In a toy's drive, a hard plastic worm has to be pushed onto the motor's drive peg by a child, and pulled off again.

- Datum: the worm's end face. Its bore has a 6.2 mm seat with four keyways, 1.4 mm wide and 0.6 mm deep, running 6.6 mm in; beyond that it opens to 7.1 mm.
- The worm's thread root is 9.35 mm in diameter; stay close to this outside the worm.
- Peg: round, 4 mm in diameter, with three flats 1.5 mm from the axis, 11 mm long, each flat 0.11 mm lower at the tip. It comes from the motor's side, and its shoulder stops 7.5 mm from the datum. This shoulder is only where the flats end, on a neck that is also 4 mm in diameter.
- Carries 2.8 mN m and 1.6 N of thrust either way.
- Once in the worm, the part stays there for good.
- No tools or glue; many refits.
- 50,000 a year.

Two fits are wanted: permanent in the worm, removable on the peg. A soft piece between two hard ones gives both, so I mould it in TPU.

The 6.2 mm shank has four keys for the torque, about 0.8 N in all at their radius. It ends in a barb 6.9 mm across, which squeezes through the seat and opens behind the step. The barb's shoulder lies 6.7 mm in, 0.1 mm past the step. The keys can't run just as far: they are 7.4 mm across and the bore behind the keyways only 7.1 mm, so they would foul its edge by 0.1 mm and hold the head that far off the worm. They therefore end 6.5 mm in, 0.1 mm short of that edge, and the shank runs on round to the barb. A head 9.4 mm across then bears on the worm's face and fills the 7.5 mm up to the peg's shoulder.

The bore follows the peg's three flats, with a rounded rib on each that presses in 0.2 mm. The flats carry torque and the ribs only hold the worm on. Because the peg tapers, the ribs run the full length and the squeeze still falls to 0.09 mm at the tip. A cone at the mouth guides the peg in. It is 4.3 mm wide, so the peg's shoulder sinks 0.13 mm into it before it bears. With a head 7.5 mm long, the shoulder would thus stop 7.37 mm from the datum, so the head is 7.63 mm long.

CAD program (CadQuery, mm):

```python
"""Worm boss."""

import cadquery as cq

AXLE_D, AXLE_FLAT = 4, 1.5  # the peg, over the corners; axis to flat
GRIP, GRIP_R = 0.2, 0.5  # height and radius of the rib that presses on each flat in a soft bore
SNUG = 0.02  # a side, of the rest of that bore
BARB_H, BARB_L = 0.35, 1.3  # locks the boss in the worm
KEYS, KEY_W, KEY_H, KEY_L = 4, 1.4, 0.6, 6.5  # keys on the shank, which end 0.1 short of the worm's keyways
BOSS_D, BOSS_L, BOSS_SHANK_D = 9.4, 7.63, 6.2  # the peg's shoulder sinks 0.13 into the cone at the head's end
WORM_SHANK_L = 8


def turned(*points):
    """A round body from its half section (radius, height)."""
    return cq.Workplane("XZ").polyline(points).close().revolve(360, (0, 0, 0), (0, 1, 0))


def triflat(z, length, less=0.0):
    """The peg: round, with three flats."""
    base = cq.Workplane("XY", origin=(0, 0, z))
    flats = base.transformed(rotate=(0, 0, 30)).polygon(3, 4 * (AXLE_FLAT - less)).extrude(length)
    return base.circle(AXLE_D / 2 - less).extrude(length).intersect(flats)


def soft_bore(z, length):
    """The peg, less the three ribs that grip it."""
    ribs = (
        cq.Workplane("XY", origin=(0, 0, z))
        .polarArray(AXLE_FLAT + GRIP_R - GRIP, 90, 360, 3)
        .circle(GRIP_R)
        .extrude(length)
    )
    return triflat(z, length, SNUG).cut(ribs)


def lead_in(z, way):
    """The cone at the mouth of a three-sided bore."""
    return turned((0, z), (AXLE_D / 2 + 0.15, z), (AXLE_FLAT - 0.3, z + way * 0.8), (0, z + way * 0.8))


shank = WORM_SHANK_L

r = BOSS_SHANK_D / 2
keys = cq.Workplane("XY").polarArray(r, 0, 360, KEYS).rect(2 * KEY_H, KEY_W).extrude(-KEY_L)

result = (
    turned(
        (0, -shank),
        (r - 0.2, -shank),
        (r + BARB_H, BARB_L - shank - 0.3),
        (r + BARB_H, BARB_L - shank),
        (r, BARB_L - shank),
        (r, 0),
        (BOSS_D / 2 + 0.07, 0),
        (BOSS_D / 2 - 0.07, BOSS_L),
        (0, BOSS_L),
    )
    .faces(">Z")
    .edges()
    .fillet(0.3)
    .union(keys)
    .cut(soft_bore(-shank - 1, BOSS_L + shank + 2))
    .cut(lead_in(BOSS_L, -1))
)
```
